Top cover over one filter of a pool robot; 40,000 a year. Positions are for the shut lid: x from the robot's middle, y across, z from the floor, mm.

- Hinged skirt below: joins at (154.5, 0, 216) and (130.5, ±140, 186) with 3.5 screws; both swing 32 degrees about x 152, z 92
- Central bridge: raised crown ends at x 45, with a ledge 5.3 lower out to x 53; within about y ±55 a finger hollow, its floor at z 253.5, takes away the ledge and the crown's edge; from y ±144 the end towers widen, to x 62 at y ±161
- Sprung catch: seats at (103, ±9, 246), 2.9 screws; its finger pad, x 62 to 83 and y ±24, must be reached from above
- Filter: frame top at z 212, with a grip up to z 231 in the middle and clips up to z 223 at y ±98, centred on x 87.5; must not lift off its inlet
- Pump room: end wall tops out at z 219 and slopes from y ±122 down to z 182 at y ±143, outer face near x 122; little water may bypass it
- 50 N pull when latched
- Sun, chlorinated water

This lid has to cover, hold the filter down and help close the pump room, so most of its shape is underneath. ASA stands the sun, and moulding adds ribs and bosses without extra parts. The wall is 2.5 mm and crowned, which stiffens it.

The edge starts at x 46 and lies over the ledge, about 1 mm from the crown. At the finger hollow, where both are cut away, a rib hangs to z 250 and laps the bridge's side by 3.5 mm. The edge steps back to x 65 beside the towers. A recess in the top has a window for the finger pad, with 0.4 mm at its sides and more toward the bridge, where the pad swings.

Two ribs end at z 212.4, 0.4 mm above the filter, so it cannot rise off its inlet. Three more hang 4 mm down outside the end wall, one along its middle and one at each lower end. The overlap slows leakage without a seal that would resist closing. A slit in the middle one vents the nose, which would otherwise trap air.

Three bosses take the skirt's screws and two the catch's, so a latched pull runs from skirt to catch through the shell of the lid.

CAD program (build123d, mm):

```python
"""Lid."""

from functools import cache
from math import cos, radians, sin, tan
from build123d import *

WALL = 2.5
DRAFT = 1
DEEP_DRAFT = 0.6
PILOT = {2.9: 2.3, 3.5: 2.8, 4.2: 3.3}  # cored holes for thread-forming screws
BOSS = {2.9: 6.2, 3.5: 7.5, 4.2: 8.8}
TOP_Z, ARCH_R, LEDGE = 264.5, 870, 5.3
BRIDGE_X = 53
HINGE_X = 152
HINGE_Z = 92
LID_OPEN = 32
HOOD_ROWS = [(48, 171, 213.6, 251), (100, 170.4, 183, 234), (134, 169.8, 163, 222), (168, 168.7, 142, 209), (202, 165.6, 122, 194), (235, 158, 104, 177), (268, 140, 89, 158)]
LID_EDGE_X, LID_SLOPE, LID_SIDE_X, SEAM = 46, 5, 65, [(117, 176), (300, 202)]
LID_SCREWS = [(154.5, 0, 216), (130.5, 140, 186), (130.5, -140, 186)]
RECESS_X, RECESS_Y, PAD_X, PAD_W = (57, 89), 33, (62, 83), 24
CATCH_SCREWS = [(103, 9), (103, -9)]
CATCH_Z = 246
HOLD_DOWN_Y = 55
CASSETTE_X = 87.5
SEATED_Z = 100
FRAME_TOP = 112
TUB_X = 120
TUB_Y = 163.2
SIDE_TOP = 182
END_TOP = 219
NEAR = Plane.XZ
CUT, KEEP = Mode.SUBTRACT, Mode.INTERSECT


def outline(corners):
    points, turns = [Vector(*c[:2]) for c in corners], []
    for k, (p, c) in enumerate(zip(points, corners)):
        a, b = (points[k - 1] - p).normalized(), (points[(k + 1) % len(points)] - p).normalized()
        half, r = radians(a.get_angle(b)) / 2, c[2] if len(c) > 2 else 0
        turns.append((p + a * (r / tan(half)), p + (a + b).normalized() * (r / sin(half) - r), p + b * (r / tan(half))) if r else (p,))
    edges = []
    for k, (turn, following) in enumerate(zip(turns, turns[1:] + turns[:1])):
        assert (following[0] - turn[-1]).dot(points[(k + 1) % len(points)] - points[k]) > 0, f"radii too large at {corners[k]}"
        edges += [Edge.make_three_point_arc(*turn)] if len(turn) == 3 else []
        edges.append(Edge.make_line(turn[-1], following[0]))
    return Face(Wire(edges))


def winding(corners):
    return 1 if sum(a[0] * b[1] - a[1] * b[0] for a, b in zip(corners, corners[1:] + corners[:1])) > 0 else -1


def inset(corners, by):
    """The outline with every side moved inward."""
    hand, points, out = winding(corners), [Vector(*c[:2]) for c in corners], []
    for k, (p, c) in enumerate(zip(points, corners)):
        a, b = (p - points[k - 1]).normalized(), (points[(k + 1) % len(points)] - p).normalized()
        moved = p + Vector(-a.Y - b.Y, a.X + b.X) * (hand * by / (1 + a.dot(b)))
        convex = 1 if a.cross(b).Z * hand > 0 else -1
        out.append((moved.X, moved.Y, max(c[2] - convex * by, 0.5) if len(c) > 2 and c[2] else 0))
    return out


def about_x(half):
    return half + [(c[0], -c[1], *c[2:]) for c in half[::-1] if c[1]]


def rect(x0, x1, y0, y1, r=0):
    return [(x0, y0, r), (x1, y0, r), (x1, y1, r), (x0, y1, r)]


def centred(x, y, r=0, at=(0, 0)):
    return rect(at[0] - x, at[0] + x, at[1] - y, at[1] + y, r)


def turned(corners, angle, about=(0, 0), to=None):
    c, s, to = cos(radians(angle)), sin(radians(angle)), to or about
    return [(to[0] + (p[0] - about[0]) * c - (p[1] - about[1]) * s, to[1] + (p[0] - about[0]) * s + (p[1] - about[1]) * c, *p[2:]) for p in corners]


def prism(corners, start, end, plane=Plane.XY, draft=0):
    """The outline at start, extruded to end along the plane's normal; the draft narrows it toward end."""
    if draft < 0:
        return prism(inset(corners, abs(end - start) * tan(radians(draft))), end, start, plane, -draft)
    way = 1 if end > start else -1
    corners = [(c[0], way * c[1], *c[2:]) for c in corners]
    face, height = outline(corners[::winding(corners)]), (0, 0, abs(end - start))
    solid = Solid.extrude_taper(face, height, draft) if draft else Solid.extrude(face, height)
    return Plane(plane.offset(start).origin, plane.x_dir, plane.z_dir * way) * solid


def peg(at, d, start, end, plane=Plane.XY, draft=0):
    """A round pin, boss or hole of diameter d at start."""
    base = Plane(plane.from_local_coords((*at, start)), plane.x_dir, plane.z_dir * (1 if end > start else -1))
    length = abs(end - start)
    return Solid.make_cone(d / 2, d / 2 - length * tan(radians(draft)), length, base) if draft else Solid.make_cylinder(d / 2, length, base)


def pilot(at, screw, start, end, plane=Plane.XY):
    """The cored hole for a thread-forming screw, from its mouth at start."""
    return peg(at, PILOT[screw], start, end, plane, DEEP_DRAFT)


def lofted(sections, ruled=False):
    """A solid through (plane, outline) sections."""
    return Solid.make_loft([plane * outline(corners).outer_wire() for plane, corners in sections], ruled)


def lean(length, draft=DEEP_DRAFT):
    return length * tan(radians(draft))


def shut(corners):
    """An outline of the open lid, as it lies when the lid is shut."""
    return turned(corners, LID_OPEN, (HINGE_X, HINGE_Z))


def lid_top(drop):
    crest = TOP_Z - LEDGE + WALL + lean(BRIDGE_X - LID_EDGE_X, LID_SLOPE) + 0.08
    return Pos(LID_EDGE_X, 0, crest) * Rot(0, LID_SLOPE, 0) * peg((0, -ARCH_R), 2 * (ARCH_R - drop), -80, 260, Plane.YZ)


@cache
def hood_wall(wall=0):
    return lofted([(Plane.XY.offset(z), inset(about_x([(z / 12, side), (corner, side, 12), (nose, 0, 230)]), wall)) for z, side, corner, nose in HOOD_ROWS])


@cache
def hood_body(wall=0):
    with BuildPart() as hood:
        add(hood_wall(wall * 1.04) & lid_top(wall))
        top = max(hood.faces().filter_by(GeomType.CYLINDER), key=lambda f: f.area)
        fillet([e for e in top.edges() if e.center().X > 30], 6 - wall)
        # Raised middle panel and the recess of the catch
        panel = inset(about_x([(30, 58), (121, 86, 8), (155, 0, 200)]), wall)
        add(prism(inset(panel, -6), 243, 268, draft=28) & lid_top(wall - 1.3) & hood_wall(5 + wall))
        add(prism(inset(rect(*RECESS_X, -RECESS_Y + 2, RECESS_Y - 2, 8), -wall), 254 - wall, 270, draft=-15), mode=CUT)
    return hood.part


def lid_edge(more=0):
    """What is cut away toward the bridge."""
    return prism(about_x([(0, 200), (LID_SIDE_X + more, 200), (LID_SIDE_X + more, 163, 6), (LID_EDGE_X + 8 + more, 142.5, 5), (LID_EDGE_X + more, 140, 3)]), 262, 40, draft=1.6) + prism(rect(0, LID_EDGE_X + more, -200, 200), 261, 280)


def under_lid(more=0):
    """All below the seam, and below the lower corner of the lid."""
    seam = shut([(x, z + more) for x, z in SEAM])
    return prism([*seam, (320, 20), (0, 20), (0, 168 + more), (LID_SIDE_X - 2, 168 + more)], -200, 200, NEAR)


with BuildPart() as fittings:
    add([peg((x, y), BOSS[3.5], z, 240, draft=-DRAFT) for x, y, z in LID_SCREWS] + [peg(at, BOSS[2.9], CATCH_Z, 262, draft=-DRAFT) for at in CATCH_SCREWS])
    # Ribs that close the pump's room: along the bridge, and from side to side behind the end wall of the well
    add([prism(centred(0.6, 62, at=(BRIDGE_X + 1.2, 0)), 250, 264, draft=-DEEP_DRAFT), prism(centred(0.6, 122, at=(TUB_X + 3, 0)), END_TOP - 4, 262, draft=-DEEP_DRAFT)])
    add([prism(centred(0.6, 26, at=(TUB_X + 3.3, s * 145)), SIDE_TOP - 4, 262, draft=-DEEP_DRAFT) for s in (1, -1)])
    add(under_lid() - prism(centred(300, TUB_Y + 1), 100, 270), mode=CUT)
    add(prism(centred(4, 1.2, at=(TUB_X + 3, 0)), 262, END_TOP - 5, draft=-DEEP_DRAFT), mode=CUT)  # a slit that vents the nose
    # Ribs that hold the cassette down on its inlet
    add([prism(centred(11, 0.6, at=(CASSETTE_X - 2.5, s * HOLD_DOWN_Y)), SEATED_Z + FRAME_TOP + 0.4, 262, draft=-DEEP_DRAFT) for s in (1, -1)])
    add(hood_body(WALL / 2), mode=KEEP)
with BuildPart() as lid:
    add(hood_body())
    add([under_lid(), lid_edge()], mode=CUT)
    add(hood_body(WALL), mode=CUT)
    add(fittings.part)
    add(prism(rect(PAD_X[0] - 1.9, PAD_X[1] + 0.4, -PAD_W - 0.4, PAD_W + 0.4, 4), 248, 256), mode=CUT)
    add([pilot((x, y), 3.5, z, z + 12) for x, y, z in LID_SCREWS] + [pilot(at, 2.9, CATCH_Z, CATCH_Z + 9) for at in CATCH_SCREWS], mode=CUT)

result = lid.part
```
